- Joins a multirotor's arm tube to its fold hinge. Datum: pivot axis; x outward, z up, arm locked.
- Pivot: a 4.97 mm pin across a channel 19 mm wide. The channel's cheeks reach 6 mm outward.
- Tube: carbon-epoxy, 25 mm outside with a 1 mm wall, rising 3.5°, its axis 2 mm above the pivot. It must be removable, and seen to be fully home.
- Thrust stop: a bridge in the channel, top at z = -7, from x = -21.5 to -10.
- Folded stop: the bridge's front face, x = -10, after 93.5° downward.
- Lock: a 4.94 mm cross bar at x = -12.5, z = 7, sprung outward. It can retreat 14 mm, and the rising arm must push it back unaided.
- Motor leads come through a trough 9 mm wide and 3 mm deep in the bridge's top and go on into the tube.
- Load: 25 N upward, 374.5 mm out.
- Outdoors; 1,600 a year.

Thrust makes 25 x 374.5 = 9.4 N m at the pivot. The part is 6061, with its round form turned and its tail and lug milled. It is then anodised, because wet carbon corrodes bare aluminium.

The tail is 18.9 mm wide and forked, with a 10 mm gap for the leads. Its flat underside meets the bridge 11 mm behind the pivot, at 850 N and about 48 MPa. Through the pin hole the two 4.45 mm prongs see about 35 MPa.

On top, a 10° taper lets the sprung bar wedge out the play. A level land behind it still holds the arm if a shock drives the bar back. The tail's lower tip has a 7 mm radius, which pushes the bar back as the arm rises. A flat under the solid floor meets the bridge's front when folded.

The tube sits 30.5 mm deep in a 25.1 mm bore. One saw cut from below and two M2.5 screws in a lug close the 1.2 mm wall on it. Two sight slots show the tube's end. The leads' entry is countersunk, because they bend over that edge.

The part in build123d (millimetres):

```python
"""Arm socket, about its pivot. Here x runs along the arm, so the part lies 3.5 degrees below its locked position."""

from math import cos, radians, sin, sqrt, tan
from build123d import *

DIHEDRAL = 3.5  # the locked arms rise by this angle
TUBE_D = 25
SEAT_PLAY = 0.1  # stock tube is within 0.05; the clamp screws take up the rest
SEAT_D = TUBE_D + SEAT_PLAY
M2, M2_5, M3 = 2, 2.5, 3
CLEAR = {M2: 2.2, M2_5: 2.9, M3: 3.2}
BASE_W, CHEEK = 31, 6
CHANNEL_W = BASE_W - 2 * CHEEK
BRIDGE_FRONT = -10
BRIDGE_TOP = -7
LEAD_TROUGH = -10
PIVOT_D = 5
LOCK_X = -12.5
LOCK_Z = 7
LOCK_SLOT_W, LOCK_PLAY = 5, 0.06
LOCK_TAPER = 10
BAR_D = LOCK_SLOT_W - LOCK_PLAY
AXIS_UP = 2  # the tube's axis passes above the pivot
SOCKET_D, SOCKET_END, SOCKET_FLOOR, LEAD_IN = 27.5, 45, 14.5, 0.3
FLANGE_D, FLANGE_X, FLANGE_T, FLANGE_SLOPE = 30, 7, 2, 2.5
STOP_END = SOCKET_FLOOR - 1  # a flat under the solid floor lies on the bridge's front when the arm is folded
LUG_W, LUG_REACH, LUG_X, LUG_SLOPE, LUG_R = 10, 20, 27, 5, 3
LUG_SCREW_X, LUG_SCREW_DOWN, LUG_SEAT_D, LUG_SEAT_Y = (35, 41.5), 16, 5, 3.5
SLIT_W, SLIT_SAW_D, SLIT_PAST = 1, 32, 1  # the saw runs past the bore's wall by SLIT_PAST
SLIT_AXIS = SEAT_D / 2 - SLIT_PAST + SLIT_SAW_D / 2  # from the tube's axis to the saw's
SLIT_END = 24
SIGHT_X, SIGHT_L, SIGHT_W, SIGHT_DEEP, SIGHT_ANGLE = 20, 15, 2.5, 1.6, 45
SIDE_HOLE_X, SIDE_HOLE_D = 24.5, 2
TAIL_W, TAIL_GAP, TAIL_TIP, TAIL_ROOT, TAIL_ROOT_R = CHANNEL_W - 0.1, 10, -19, 4, 3.5
TAIL_LAND, TAIL_TIP_R = 4.3, 1.5  # a level land behind the taper passes under the bar, and holds the arm if a shock drives the bar back
TAPER_Z = LOCK_Z - BAR_D / 2 / cos(radians(LOCK_TAPER))  # under the locked bar's axis
TAPER_X = LOCK_X - (TAPER_Z - TAIL_LAND) / tan(radians(LOCK_TAPER))  # where the taper leaves the land
TAIL_CAM_R = 7  # the descending tail pushes the bar back at a pressure angle of 25 degrees at most
WIRE_WAY_H, WIRE_NOTCH_X = 18, -LEAD_TROUGH  # for the motor leads; folded, the notch is level with the trough
WIRE_LIP_D, WIRE_LIP_Z, WIRE_LIP_DEEP = 9.6, -3.2, 3  # a countersink breaks the edge that they bend over
UP = (Align.CENTER, Align.CENTER, Align.MIN)


def turned(x, y, angle):
    """The point (x, y), turned about the origin."""
    a = radians(angle)
    return x * cos(a) - y * sin(a), x * sin(a) + y * cos(a)


def tail_corners():
    """The socket's tail in side view: its underside lies on the bridge, and the lock bar on its taper."""
    locked = [(TAPER_X, TAIL_LAND, TAIL_ROOT_R), (TAIL_TIP, TAIL_LAND, TAIL_TIP_R), (TAIL_TIP, BRIDGE_TOP, TAIL_CAM_R)]
    tail = [(*turned(x, z, -DIHEDRAL), r) for x, z, r in locked]
    upper, lower = (z + (FLANGE_X - x) * tan(radians(rise - DIHEDRAL)) for (x, z, _), rise in ((tail[0], LOCK_TAPER), (tail[-1], 0)))
    return [(FLANGE_X, upper, TAIL_ROOT_R), *tail, (FLANGE_X, lower, TAIL_ROOT_R)]


def outline(corners, plane=Plane.XY):
    """A sketch of a polygon whose corners are rounded."""
    with BuildSketch(plane) as sketch:
        Polygon(*[(x, y) for x, y, _ in corners], align=None)
        for radius in sorted({r for *_, r in corners if r}):
            spots = [Vector(x, y) for x, y, r in corners if r == radius]
            fillet([v for v in sketch.vertices() if any((Vector(v) - spot).length < 1e-4 for spot in spots)], radius)
    return sketch.sketch


def lugged_ring(diameter, width, reach, blend, angle, plane):
    """A sketch of a round with a lug that points along angle, blended into it."""
    with BuildSketch(plane) as sketch:
        Circle(diameter / 2)
        with PolarLocations(reach / 2, 1, angle):
            Rectangle(reach, width)
        root = [Vector(*turned(sqrt(diameter**2 - width**2) / 2, side * width / 2, angle)) for side in (-1, 1)]
        fillet([v for v in sketch.vertices() if any((Vector(v) - spot).length < 1e-4 for spot in root)], blend)
    return sketch.sketch


def pinch_holes(plane, places):
    """What is taken from a lug for its pinch screws: thread behind the plane, clearance and the head's seat before it."""
    with BuildPart() as holes:
        for diameter, start, way in ((M2_5, 0, -1), (CLEAR[M2_5], 0, 1), (LUG_SEAT_D, LUG_SEAT_Y, 1)):
            with BuildSketch(plane.offset(start)):
                with Locations(*places):
                    Circle(diameter / 2)
            extrude(amount=way * LUG_W)
    return holes.part


axis = Axis((0, 0, AXIS_UP), (1, 0, 0))
across = Plane((0, 0, AXIS_UP), x_dir=(0, 1, 0), z_dir=(1, 0, 0))
lengthwise = Plane((0, 0, AXIS_UP), x_dir=(1, 0, 0), z_dir=(0, -1, 0))
body, bore, neck = SOCKET_D / 2, SEAT_D / 2, FLANGE_X + FLANGE_T + FLANGE_SLOPE
with BuildPart() as socket:
    with BuildSketch(across.offset(FLANGE_X)):
        Circle(FLANGE_D / 2)
    extrude(amount=LUG_X - FLANGE_X)
    extrude(lugged_ring(SOCKET_D, LUG_W, LUG_REACH + 1, LUG_R, -90, across.offset(LUG_X)), SOCKET_END - LUG_X)
    with BuildSketch(lengthwise):  # the turned form, with the tube's seat
        Polygon((FLANGE_X, 0), (SOCKET_FLOOR, 0), (SOCKET_FLOOR, bore), (SOCKET_END - LEAD_IN, bore), (SOCKET_END, bore + LEAD_IN), (SOCKET_END, LUG_REACH),
                (LUG_X + LUG_SLOPE, LUG_REACH), (LUG_X, body), (neck, body), (FLANGE_X + FLANGE_T, FLANGE_D / 2), (FLANGE_X, FLANGE_D / 2), align=None)
    revolve(axis=axis, mode=Mode.INTERSECT)
    # Forked tail
    tail = tail_corners()
    upper, lower, inner = tail[0][1] + TAIL_ROOT, tail[-1][1] - TAIL_ROOT, FLANGE_X + FLANGE_T
    extrude(outline([(inner, upper, 0), (FLANGE_X, upper, 0), *tail, (FLANGE_X, lower, 0), (inner, lower, 0)], Plane.XZ), TAIL_W / 2, both=True)
    with BuildSketch(across.offset(TAIL_TIP - 1)):
        Rectangle(TAIL_GAP, FLANGE_D)
    extrude(amount=FLANGE_X - TAIL_TIP + 1, mode=Mode.SUBTRACT)
    with Locations((STOP_END, 0, BRIDGE_FRONT)):  # the fold's stop
        Box(STOP_END, FLANGE_D, FLANGE_D, align=(Align.MAX, Align.CENTER, Align.MAX), mode=Mode.SUBTRACT)
    # Wire way, with a notch and a broken edge where the leads enter
    with BuildSketch(across.offset(FLANGE_X)):
        SlotOverall(WIRE_WAY_H, TAIL_GAP, rotation=90)
    extrude(amount=SOCKET_FLOOR - FLANGE_X, mode=Mode.SUBTRACT)
    with Locations((WIRE_NOTCH_X, 0, 0)):
        Box(WIRE_NOTCH_X, TAIL_GAP, FLANGE_D, align=(Align.MAX, Align.CENTER, Align.MAX), mode=Mode.SUBTRACT)
    with Locations((WIRE_NOTCH_X, 0, WIRE_LIP_Z)):
        Cone(WIRE_LIP_D / 2, WIRE_LIP_D / 2 - WIRE_LIP_DEEP, WIRE_LIP_DEEP, align=UP, rotation=(0, 90, 0), mode=Mode.SUBTRACT)
    with Locations(Plane.XZ.offset(TAIL_W / 2)):
        CounterSinkHole(PIVOT_D / 2, PIVOT_D / 2 + LEAD_IN, TAIL_W, 90)
    with Locations((SIDE_HOLE_X, 0, AXIS_UP)):
        Cylinder(SIDE_HOLE_D / 2, FLANGE_D, rotation=(90, 0, 0), mode=Mode.SUBTRACT)
    # Clamp: slit, and two screws with their heads toward -y
    with BuildSketch(lengthwise):
        with Locations((SOCKET_END, -SLIT_AXIS)):
            SlotCenterToCenter(2 * (SOCKET_END - SLIT_END), SLIT_SAW_D)
    extrude(amount=SLIT_W / 2, both=True, mode=Mode.SUBTRACT)
    add(pinch_holes(lengthwise, [(x, -LUG_SCREW_DOWN) for x in LUG_SCREW_X]), mode=Mode.SUBTRACT)
    for side in (-1, 1):  # sight slots, which show that the tube is home
        with BuildSketch(Plane((SIGHT_X, 0, AXIS_UP), x_dir=(1, 0, 0), z_dir=(0, *turned(0, 1, side * SIGHT_ANGLE))).offset(body - SIGHT_DEEP)):
            SlotOverall(SIGHT_L, SIGHT_W)
        extrude(amount=FLANGE_D, mode=Mode.SUBTRACT)

result = socket.part
```
